Three of these carry a white miniature grand piano of about 225 g, so we need 180 a year. The style is heavy Victorian turning: an oblong block on top, a fluted bulb and a small foot.

The case's flat underside is 56 mm above the shelf. In it are two sockets, 5.4 mm deep, with centres 18 mm apart along the piano. One is round, 4.4 mm across; the other is a slot, 4.4 x 5.4 mm, in line with them. The leg's axis lies midway. From that axis the underside extends at least 12 mm across the piano and 17 mm along it.

The block must look parallel to the case. With the case held in the hand, the foot may be pushed sideways or pulled down with 10 N.

A single peg would let the block twist, so there are two, 4 mm across and 5 mm long. With 0.2 mm of glue gap a side over an 18 mm pitch, the block stays within 1.3 degrees of square. Its flat top, 31 x 17 mm, carries the weight and covers the slot.

The leg is a solid resin print, made upside down. Supports then touch only the pegs and the block's hidden top, and the rims and beads slope enough to print without any.

The bulb is about 20 mm across with eight flutes that run out at its lower end. The weakest place of the turning is a 5.6 mm neck: 10 N sideways at the foot gives 156 N·mm there, or 9 MPa, which is low for resin. The joint at the top takes 560 N·mm and needs a test. A 10 N pull puts 0.08 MPa on the pegs' glue.

The model, in FreeCAD:

```python
"""Leg."""

import FreeCAD as App
import Part
from FreeCAD import Vector

PEG_L = 5
LEAD = 0.4
LEG_H = 56
LEG_PEG_D, LEG_PEG_X = 4, 9  # two pegs set each block square to the case
BLOCK_L, BLOCK_W, BLOCK_H, BLOCK_ROUND = 28, 15, 7, 2
PLATES = [(31, 17, 2.4), (29.4, 16, 3.4)]  # steps above the block: length, width, depth
FLUTES, FLUTE_R, FLUTE_HEAD_R, FLUTE_PATH = 8, 2, 2.1, [(10.8, 29.5), (9.2, 24), (6.8, 18.2)]
LEG_TURNING = [
    (1.7, 0), ((2.6, 1.6), (3, 3.8)), ((3.7, 5), (3.6, 6.2)), ((4.8, 8), (3.8, 9.4)), (2.6, 10), (2.6, 10.4),
    (4.4, 10.8), ((5.9, 12.7), (4.6, 14.4)), (2.8, 15.3), (2.8, 15.6), ((4, 16.4), (4.1, 18.2)),
    ((8.6, 26), (9.8, 35.4)), (8.2, 36.2), ((10.3, 39), (8.8, 41.4)), (6.2, 42.6),
    ((5.3, 44), (5.8, 45.6)), ((7.2, 46.6), (7.8, 48.2)), (5, 50)]


def turned(outline):
    """A solid of revolution about z."""
    start = Vector(0, 0, outline[0][1])
    edges = []
    here = start
    for step in outline:
        if isinstance(step[0], tuple):
            (xm, zm), (x, z) = step
            end = Vector(x, 0, z)
            edges.append(Part.Arc(here, Vector(xm, 0, zm), end).toShape())
        else:
            end = Vector(step[0], 0, step[1])
            edges.append(Part.LineSegment(here, end).toShape())
        here = end
    top = Vector(0, 0, here.z)
    edges.append(Part.LineSegment(here, top).toShape())
    edges.append(Part.LineSegment(top, start).toShape())
    return Part.Face(Part.Wire(edges)).revolve(Vector(0, 0, 0), Vector(0, 0, 1), 360)


def plate(length, width, depth):
    """A centred plate hanging down from the top of the leg."""
    return Part.makeBox(length, width, depth, Vector(-length / 2, -width / 2, LEG_H - depth))


path = Part.Arc(*[Vector(x, 0, z) for x, z in FLUTE_PATH]).toShape()
head = Vector(FLUTE_PATH[0][0], 0, FLUTE_PATH[0][1])
section = Part.Circle(head, path.tangentAt(path.FirstParameter), FLUTE_R).toShape()
flute = Part.Wire([path]).makePipeShell([Part.Wire([section])], True, False)
flute = flute.fuse(Part.makeSphere(FLUTE_HEAD_R, head))

# stepped block with its pegs, then the fluted turning
leg = plate(BLOCK_L, BLOCK_W, BLOCK_H)
bottom_edges = [e for e in leg.Edges if e.CenterOfMass.z < LEG_H - BLOCK_H + 0.01]
leg = leg.makeFillet(BLOCK_ROUND, bottom_edges)
for length, width, depth in PLATES:
    leg = leg.fuse(plate(length, width, depth))
pegs = [Part.makeCylinder(LEG_PEG_D / 2, PEG_L, Vector(x, 0, LEG_H)) for x in (-LEG_PEG_X, LEG_PEG_X)]
leg = leg.multiFuse(pegs).removeSplitter()
peg_rims = [e for e in leg.Edges if e.CenterOfMass.z > LEG_H + PEG_L - 0.01]
leg = leg.makeChamfer(LEAD, peg_rims)
leg = leg.fuse(turned(LEG_TURNING)).removeSplitter()
for i in range(FLUTES):
    leg = leg.cut(flute.rotated(Vector(0, 0, 0), Vector(0, 0, 1), (i + 0.5) * 360 / FLUTES))

result = leg.removeSplitter()
Part.show(result)
```
